Needed: 20 pillars a year, four to an exhibit, to carry the plate that holds a turning model's main bearings and motor above a steel base plate.

Datum is the base plate's top face. The carried plate's underside is 71 mm above it and must lie parallel to it. Both plates have 4.5 mm holes on the pillar's axis. An M4 screw from below reaches 10 mm into the pillar, one from above 8 mm. Circuit boards come within 9 mm of the axis.

When a visitor leans on one of the model's long masts with 20 N, the worst pillar sees up to about 140 N of push or pull, weight included. A knock of 35 N from the side adds about 9 N across each. The pillar sits in a closed, dry pedestal.

Length matters here, strength hardly. A 12 mm round bar stays 3 mm clear of the boards and leaves a broad ring round the 4.5 mm hole for the plates to sit on. At the threaded ends the section is still 100 mm², so 140 N makes 1.4 MPa. The 9 N across bends each end with 9 × 71 / 2 = 320 N mm, which on a section modulus of 168 mm³ adds 1.9 MPa; 6061-T6 yields at about 240 MPa.

Bright 6061 bar needs no work on its outside. Each pillar is faced at both ends to 71 mm, which sets the upper plate parallel, and tapped M4 with 12 mm of full thread, enough for either screw. The two ends are the same, so it cannot be fitted upside down. Small lead-ins on the rims keep burrs off the seats.

The model, in build123d:

```python
"""Pillar."""

from build123d import *

FOOT_H = 3
BALLAST_T = 6
FLOOR_Z = FOOT_H + BALLAST_T
PILLAR_D = 12
PLATE_Z = 80
PILLAR = [(PILLAR_D, PLATE_Z - FLOOR_Z)], []
EDGE = 0.3
PITCH = {2: 0.4, 2.5: 0.45, 3: 0.5, 4: 0.7, 6: 1}
TAP_DEPTH = {2: 5, 2.5: 7, 3: 9, 4: 12}
DOWN = (Align.CENTER, Align.CENTER, Align.MAX)
CUT = Mode.SUBTRACT


def from_below(points, z=0):
    return [Location((x, y, z), (180, 0, 0)) for x, y in points]


def length_of(piece):
    return piece[0][-1][1]


def stepped(steps, bore=False):
    """Points (radius, z) of a stepped outside or bore, with a lead-in on every edge that stands out."""
    points, start, way = [], 0, -1 if bore else 1
    for k, step in enumerate(steps):
        d, end, edge = (*step, EDGE)[:3]
        before, after = (way * (d - steps[n][0]) / 2 if 0 <= n < len(steps) else 1 for n in (k - 1, k + 1))
        points += [(d / 2 - way * edge, start), (d / 2, start + edge)] if edge and before > 2 * EDGE else [(d / 2, start)]
        points += [(d / 2, end - edge), (d / 2 - way * edge, end)] if edge and after > 2 * EDGE else [(d / 2, end)]
        start = end
    return points


def half_section(piece):
    outside, bore = piece
    with BuildSketch(Plane.XZ) as section:
        Polygon(*stepped(outside), *(stepped(bore, True) if bore else [(0, 0), (0, length_of(piece))])[::-1], align=None)
    return section.sketch


def drill(d, depth, point=False):
    """A hole down from the current locations; a blind one ends in the drill's point."""
    Cylinder(d / 2, depth, align=DOWN, mode=CUT)
    if point:
        with Locations((0, 0, -depth)):
            Cone(0, d / 2, 0.3 * d, align=DOWN, mode=CUT)


def tap_blind(d):
    drill(d, TAP_DEPTH[d])
    drill(d - PITCH[d], TAP_DEPTH[d] + 3 * PITCH[d], point=True)


with BuildPart() as pillar:
    revolve(half_section(PILLAR), Axis.Z)
    with Locations(Pos(0, 0, length_of(PILLAR)), *from_below([(0, 0)])):
        tap_blind(4)

result = pillar.part
```
